This body joins a prosthetic hand to its wrist coupling, turns with the hand and takes 445 N of pull and splashes; heights z run from the coupling's end face, angles from the thumb side. Below, it needs a 20 × 32 × 7 bearing at z 5 to 12 with a standard 20 mm circlip under it, a 13 × 12 mm coaxial socket from z 2 with leads going up, eight M4 × 9 ball plungers at radius 15.5, 15° either side of each quarter, over a detent plate topped at z 13.8, and a lock dog (radius 18.55 to 19.45, 9° wide at 342°, top z 15.3) that it pushes 9° on only at the end of its turn from -165° to 180°. Above, the frame's 37.5 mm foot stands at z 17.6, its shoulder at z 27.3 over a 1.5 mm O-ring, with M3 inserts at radius 15 and 45° to the quarters; M2 screws enter at 18°, 208° and 270°, z 18.9.

Nearly every face is round about one axis, so the body is turned from 7075-T6, then drilled and milled, and anodised against wear.

- The 20 mm stem has a 19 × 1.3 mm circlip groove. The 1.7 mm land below it carries the pull: 445/(π × 19 × 1.7) = 4 MPa in shear.
- A 22.4 mm shoulder touches only the bearing's inner ring.
- The 45 mm rim starts at z 13.85, 0.05 mm above the detent plate. When the hand is tilted, the rim bears there and relieves the bearing.
- The dog runs in an arc groove 1.5 mm wide, with 0.3 mm at each side and above. Its ends push the dog. Above it, 2 mm remain to the cup's floor.
- The 38 mm cup takes the foot; its 1.5 mm chamfered mouth squeezes the O-ring into the corner.
- The 3.5 mm wall gives the M2 threads their length, and an 11 mm bore passes the leads.

CAD program (CadQuery, mm):

```python
"""Wrist body."""

import math
import cadquery as cq

WRIST_SCREW_R = 15
WRIST_TURN = (-165, 180)
BALLS = 20
RACE_D = 38.9
RING_MOUTH = 37.1
TAB_ARC = 9
DOG_AT = 342
DOG_GROOVE = (1.5, 15.6)
LOCK_TURN = 180 / BALLS
WRIST_BEARING, WRIST_BEARING_Z = (20, 32, 7), 5  # bearing 6804
BODY_D, BODY_Z, NECK_D, NECK_TOP, CUP_D, FLOOR_Z, SHOULDER_D = 45, (13.85, 22.4), 42, 27, 38, 17.6, 22.4
CUP_MOUTH = 1.5
CLIP_GROOVE = 19
CLIP_SLOT = 1.3
STEM_END = 2
SOCKET_D, SOCKET_L = 13, 12
DETENT_R = 15.5
PLUNGER_D = 4
PLUNGER_ANGLES = [quarter + side for quarter in (0, 90, 180, 270) for side in (-15, 15)]
COLLAR_SCREWS = (18, 208)
RING_SCREW_Z = 18.9
RING_SCREW_SEAT = 21.5
DIMPLE_AT = -62
DIMPLE_D = 2
DIMPLE_DEEP = 1


def polar(r, angle):
    return r * math.cos(math.radians(angle)), r * math.sin(math.radians(angle))


PLUNGERS = [polar(DETENT_R, a) for a in PLUNGER_ANGLES]


def radial(angle, r):
    """A workplane that faces outwards at radius r."""
    return cq.Workplane(cq.Plane(origin=(*polar(r, angle), RING_SCREW_Z), normal=(*polar(1, angle), 0)))


BEARING_TOP = WRIST_BEARING_Z + WRIST_BEARING[2]
TRACK_R = (RACE_D + RING_MOUTH) / 4
GROOVE_END = TAB_ARC / 2 + 0.1 - math.degrees(math.sqrt(DOG_GROOVE[0]**2 - ((RACE_D - RING_MOUTH) / 2) ** 2) / 2 / TRACK_R)  # from the dog's middle to the centre of a round end that it meets
BODY_TRACK = (DOG_AT + LOCK_TURN - GROOVE_END - WRIST_TURN[1], DOG_AT + GROOVE_END - WRIST_TURN[0])
STEM = WRIST_BEARING[0] / 2
WRIST_BODY = [(SOCKET_D / 2, STEM_END), (STEM - 0.3, STEM_END), (STEM, STEM_END + 0.3), (STEM, WRIST_BEARING_Z - CLIP_SLOT), (CLIP_GROOVE / 2, WRIST_BEARING_Z - CLIP_SLOT), (CLIP_GROOVE / 2, WRIST_BEARING_Z),
              (STEM, WRIST_BEARING_Z), (STEM, BEARING_TOP), (SHOULDER_D / 2, BEARING_TOP), (SHOULDER_D / 2, BODY_Z[0]), (BODY_D / 2 - 0.4, BODY_Z[0]), (BODY_D / 2, BODY_Z[0] + 0.4), (BODY_D / 2, BODY_Z[1]),
              (NECK_D / 2, BODY_Z[1] + 1.5), (NECK_D / 2, NECK_TOP), (CUP_D / 2 + CUP_MOUTH, NECK_TOP), (CUP_D / 2, NECK_TOP - CUP_MOUTH), (CUP_D / 2, FLOOR_Z), (SOCKET_D / 2 - 1, FLOOR_Z),
              (SOCKET_D / 2 - 1, STEM_END + SOCKET_L), (SOCKET_D / 2, STEM_END + SOCKET_L)]


def track(start, end, width, z=0):
    """An arc slot on the lock dog's circle."""
    inner, outer, middle = TRACK_R - width / 2, TRACK_R + width / 2, (start + end) / 2

    def tip(angle, side):
        (x, y), (dx, dy) = polar(TRACK_R, angle), polar(width / 2, angle + side)
        return x + dx, y + dy

    return (
        cq.Workplane("XY", origin=(0, 0, z))
        .moveTo(*polar(outer, start))
        .threePointArc(polar(outer, middle), polar(outer, end))
        .threePointArc(tip(end, 90), polar(inner, end))
        .threePointArc(polar(inner, middle), polar(inner, start))
        .threePointArc(tip(start, -90), polar(outer, start))
        .close()
    )


body = cq.Workplane("XZ").polyline(WRIST_BODY).close().revolve(360, (0, 0, 0), (0, 1, 0))

# screws and plungers, from the underside
body = (
    body.copyWorkplane(cq.Workplane("YX", origin=(0, 0, BODY_Z[0])))
    .polarArray(WRIST_SCREW_R, 45, 360, 4)
    .cskHole(3.4, 7.2, 90, depth=5.2)
    .pushPoints(PLUNGERS)
    .hole(PLUNGER_D, FLOOR_Z - BODY_Z[0])  # M4
)

body = body.cut(track(*BODY_TRACK, DOG_GROOVE[0], BODY_Z[0]).extrude(DOG_GROOVE[1] - BODY_Z[0]))
body = body.cut(radial(DIMPLE_AT, BODY_D / 2 - DIMPLE_DEEP).circle(DIMPLE_D / 2).extrude(DIMPLE_DEEP + 1))
for a in (-90, *COLLAR_SCREWS):
    body = body.cut(radial(a, CUP_D / 2 - 1).circle(1).extrude(BODY_D / 2))  # M2
body = body.cut(radial(-90, RING_SCREW_SEAT).circle(2.2).extrude(5))

result = body
```
